Pressing this button trips a circuit breaker for its yearly test, but a hand brushing the front must not. It works in a 6.8 mm bore through the cover, from z 80 to the front face at z 90.5 mm, measured from the breaker's back. Below it, a trip paddle rests with its top at z 63.5 and has to be pushed down 3.6 mm with about 13 N; the paddle's own spring lifts it again. The button must not fall out of the front, it has to be easy to see, and 60,000 are needed yearly.

The button reaches from the paddle to 0.3 mm above the face, 27.3 mm in all. A palm laid on the front moves it only those 0.3 mm, far short of the 3.6 mm that trips. A pen or screwdriver pushes it the rest of the way.

The shaft is 6.5 mm in diameter, which leaves 0.15 mm a side in the bore. A 9 mm flange under the cover keeps it from coming out. The paddle's spring returns it, so it needs none of its own.

It is injection moulded in red polycarbonate. The mould parts at the flange, and the shaft narrows slightly both ways from there. A 3.5 mm hole from below leaves walls of about 1.5 mm and a 1.8 mm top, so the thick shaft doesn't sink as it cools.

CAD program (CadQuery, mm):

```python
"""Trip button. z = 0 is the lower end of the cover's bore, 80 mm from the breaker's back; z points to the front."""

import math

import cadquery as cq

DRAFT = 0.5
FACE = 90.5
BUTTON_D = 6.5
BUTTON_GUIDE = 80
TRIP_BAR = (-26.5, 62)
PADDLE_T = 3


def drafted(d, length):
    """Radius left of a diameter that narrows over a length, as a mould needs it."""
    return d / 2 - length * math.tan(math.radians(DRAFT))


foot = TRIP_BAR[1] + PADDLE_T / 2 - BUTTON_GUIDE
top = FACE + 0.3 - BUTTON_GUIDE
bore_end = FACE - 1.5 - BUTTON_GUIDE

button = (
    cq.Workplane("XZ")
    .moveTo(0, bore_end)
    .lineTo(0, top)
    .lineTo(drafted(BUTTON_D, top), top)
    .lineTo(BUTTON_D / 2, 0)
    # flange and hollow stem
    .lineTo((BUTTON_D + 2.5) / 2, 0)
    .lineTo((BUTTON_D + 2.5) / 2, -1.5)
    .lineTo(drafted(BUTTON_D, 1.5), -1.5)
    .lineTo(drafted(BUTTON_D, -foot), foot)
    .lineTo(3.5 / 2, foot)
    .lineTo(drafted(3.5, bore_end - foot), bore_end)
    .close()
    .revolve(360, (0, 0), (0, 1))
    .faces(">Z")
    .edges()
    .fillet(0.4)
)

result = button
```
